To set declination on a pocket compass, the user turns a shaft in the case's wall, and this pinion on its inner end drives the scale ring. The pinion's axis points at the ring's centre and lies 2.2 mm below the ring's underside, which has 114 radial vee gaps, 60° wide and 1.1 mm deep, between radii 28 and 31.5. The shaft's inner face is at radius 31.8, with a 3 mm reamed socket 4 mm deep, and the assembly goes in through an 8 mm bore. It turns by hand, a few times in its life, beside a magnetic needle; 4,000 a year.

Hand loads are light, so free-cutting brass will do, and it is non-magnetic. The blank is turned and the teeth are hobbed.

I take module 0.5 with ten teeth. The tip circle is then 6 mm, which passes the 8 mm bore and leaves 0.3 mm at the bottom of the ring's gaps. Ten teeth at the usual 20° pressure angle would be badly undercut, as the limit is 17; at 25° it is about 11. The base pitch, 0.5 x pi x cos 25° = 1.42 mm, matches the vee gaps at radius 29.8, near the middle of the face. The teeth are thinned by 0.05 mm. Where they run in the vee gaps they are 0.65 mm thick and the gaps 0.79 mm wide, so the backlash is about 0.14 mm, or 0.3° of the ring. A spring presses the ring on its ledge, so this slack is felt on reversing but doesn't shift a setting.

The teeth are 3.5 mm long, from radius 28.3 to 31.8. A 3.03 mm stub, also 3.5 mm long, presses into the shaft's socket, and its chamfer starts it straight.

The model, in CadQuery:

```python
"""Pinion: z runs outward along its axis, from the toothed end at radius 28.3."""

from math import acos, cos, degrees, pi, radians, sin, tan
import cadquery as cq

MODULE, PRESSURE, PINION_TEETH, BACKLASH = 0.5, 25, 10, 0.05
PINION_L = 3.5
STUB_D = 3
STUB_L = 3.5
PINION_D = MODULE * (PINION_TEETH + 2)
PRESS = 0.03


def polar(r, angle):
    return r * cos(radians(angle)), r * sin(radians(angle))


def turned(*profile):
    """A solid of revolution about z from (radius, z) corners."""
    return cq.Workplane("XZ").polyline(profile).close().revolve(360, (0, 0, 0), (0, 1, 0))


pitch = MODULE * PINION_TEETH / 2
base, root, tip = pitch * cos(radians(PRESSURE)), pitch - 1.25 * MODULE, PINION_D / 2


def flank(r, way, turn=0):
    roll = acos(min(base / r, 1))
    half = (pi * MODULE / 2 - BACKLASH) / 2 / pitch + tan(radians(PRESSURE)) - radians(PRESSURE) - tan(roll) + roll
    return polar(r, turn + way * degrees(half))


step = 360 / PINION_TEETH
outline = cq.Workplane("XY").moveTo(*flank(root, -1))
for i in range(PINION_TEETH):
    turn = i * step
    outline = (
        outline.lineTo(*flank(base, -1, turn))
        .threePointArc(flank(pitch, -1, turn), flank(tip, -1, turn))
        .lineTo(*flank(tip, 1, turn))
        .threePointArc(flank(pitch, 1, turn), flank(base, 1, turn))
        .lineTo(*flank(root, 1, turn))
        .threePointArc(polar(root, turn + step / 2), flank(root, -1, turn + step))
    )
pinion = outline.close().extrude(PINION_L)

r, end = (STUB_D + PRESS) / 2, PINION_L + STUB_L
pinion = pinion.union(turned((0, PINION_L), (r, PINION_L), (r, end - 0.3), (r - 0.3, end), (0, end)))

result = pinion
```
